On top of a robot's sheet-steel body there is an opening, 112 mm long and 184 mm wide. It needs a raised roof that sheds rain, hose water and falling debris.

Count x from the opening's front edge to the rear, and y from its middle. The body's top is flat round the opening, 1.5 mm thick. Two upright cheeks of 1.5 mm sheet will close the roof's sides; their outer faces stand at y ±100, and their outline will follow yours. Handrails beside it set the height limit at 80 mm. Roof and cheeks stay on the body for good. Loads are knocks and a hand leaning on it. One for each robot, 60 a year.

I bend the roof from one strip of 1.5 mm DC01, the thickness of the sheet and cheeks it is welded to. Between the cheeks it is 197 mm wide.

From the side it is a low hump. It starts 8 mm ahead of the opening, rises steeply to 40 mm, runs level for 26 mm and falls at about 25° to a point 14 mm behind the opening. Both ends therefore land on solid sheet, where they can be welded all along, and water runs off to front and rear instead of lying on a flat roof.

Two bends with 3 mm inside radius make the shape, and they stiffen the sheet against a leaning hand. The brake needs no special tool for them, and a pressing die would not pay at 60 a year.

CAD program (build123d, mm):

```python
"""Cowl. The opening's front edge is at x = -340 here, and the body's top at z = 0."""

import math
from build123d import *

SKIN = 1.5
COWL_Y, COWL_SHAPE = 100, [(-214, 1.4), (-298, 40), (-324, 40), (-348, 0.8)]


def closed(runs):
    """The face inside runs (a point, or three points of an arc), joined by lines."""
    edges = []
    for run, after in zip(runs, runs[1:] + runs[:1]):
        if len(run) == 3:
            edges.append(Edge.make_three_point_arc(*run))
        if (Vector(run[-1]) - Vector(after[0])).length > 1e-6:
            edges.append(Edge.make_line(run[-1], after[0]))
    face = Face(Wire(edges))
    return face if face.normal_at().Z > 0 else -face


def outline(*corners):
    """A polygon; a third number rounds that corner."""
    runs = []
    for before, corner, after in zip(corners[-1:] + corners[:-1], corners, corners[1:] + corners[:1]):
        p = Vector(corner[:2])
        if len(corner) == 2:
            runs.append([p])
            continue
        a, b = (Vector(before[:2]) - p).normalized(), (Vector(after[:2]) - p).normalized()
        half, r = math.acos(a.dot(b)) / 2, corner[2]
        runs.append([p + a * (r / math.tan(half)), p + (a + b).normalized() * (r / math.sin(half) - r), p + b * (r / math.tan(half))])
    return closed(runs)


def folded(points, t, r):
    """The section of a bent sheet whose outer face follows the points anticlockwise; r is the inner radius."""
    p = [Vector(q) for q in points]
    normals = [Vector(a.Y - b.Y, b.X - a.X).normalized() for a, b in zip(p, p[1:])]
    inner = [q + (m + n) * (t / (1 + m.dot(n))) for q, m, n in zip(p, normals[:1] + normals, normals + normals[-1:])]
    side = lambda line, radius: [(q.X, q.Y, radius) if 0 < k < len(line) - 1 else (q.X, q.Y) for k, q in enumerate(line)]
    return outline(*side(p, r + t), *side(inner, r)[::-1])


with BuildPart() as p:
    extrude(Plane.XZ * folded(COWL_SHAPE, SKIN, 3), COWL_Y - SKIN, both=True)

result = p.part
```
